Inside a plasma torch, the electrode is a wear part that users change from below. This piece holds it and feeds it with up to 10 kV.

It sits in a PTFE insert. Upward from the insert's lower face there is a slot of 10.6 x 7 mm with 2.1 mm corner radii, 15.8 mm high, and above that a 10 mm bore, open at the top. The piece goes in from above and must neither fall through nor turn when the electrode is tightened to 0.5 N m. The electrode has an M5 stud 8 mm long and an 11 mm shoulder, and it should tighten against metal, not PTFE. A live lead with a conductor under 2 mm comes down the bore and stays on for good. Air at 2 bar below must not leak up past the piece. 300 a year.

Brass C360 conducts well, turns cleanly and takes solder, so this is one lathe part, 28 mm long, with two milled flats.

The upper end is 9.9 mm across and hangs on the step where the bore meets the slot. Below it, flats 6.9 mm apart fit the 7 mm slot and stop it turning. They are as long as the slot because PTFE is soft: 0.5 N m spread over them presses at roughly 2.4 MPa on average.

The keyed length is 16 mm in a slot of 15.8, so the holder stands 0.2 mm proud and the electrode's shoulder meets brass. The M5 thread is 9.5 mm deep for the 8 mm stud.

An O-ring of 8 x 1 sits in an 8.4 mm groove in the head. The 10 mm bore leaves it 0.8 mm, a squeeze of 20 percent. The lead is silver-soldered into a 2 mm hole in the top, and solid brass between that hole and the thread keeps the air from leaking through the middle.

The part in CadQuery (millimetres):

```python
"""Electrode holder."""

import cadquery as cq

PITCH = {2: 0.4, 3: 0.5, 4: 0.7, 5: 0.8, 6: 1.0}

HOLDER_L, HOLDER_FLATS, HOLDER_KEY, HOLDER_GROOVE, HOLDER_THREAD, SOLDER_CUP = 28, 6.9, 16, (22, 23.5, 8.4), 9.5, (2, 5)
HOLDER = [(4, 0), (4.7, 0.7), (4.7, HOLDER_KEY), (4.95, HOLDER_KEY), (4.95, HOLDER_L - 0.5), (4.5, HOLDER_L)]


def ring(bore, outside, z):
    return cq.Workplane("XY", origin=(0, 0, z[0])).circle(outside / 2).circle(bore / 2).extrude(z[1] - z[0])


def spanner_flats(across, z):
    return (
        cq.Workplane("XY", origin=(0, 0, z[0]))
        .pushPoints([(0, across), (0, -across)])
        .rect(across, across)
        .extrude(z[1] - z[0])
    )


def tap_blind(body, face, size, depth):
    return (
        body.faces(face)
        .workplane(origin=(0, 0, 0))
        .cboreHole(size - PITCH[size], size, depth, depth + 3 * PITCH[size])
    )


part = (
    cq.Workplane("XZ")
    .polyline([(0, 0), *HOLDER, (0, HOLDER_L)])
    .close()
    .revolve(360, (0, 0, 0), (0, 1, 0))
    .cut(ring(HOLDER_GROOVE[2], 12, HOLDER_GROOVE[:2]))
    .cut(spanner_flats(HOLDER_FLATS, (0, HOLDER_KEY)))
)
part = tap_blind(part, "<Z", 5, HOLDER_THREAD)
part = part.faces(">Z").workplane(origin=(0, 0, 0)).hole(*SOLDER_CUP)  # the live lead is silver-soldered in

result = part
```
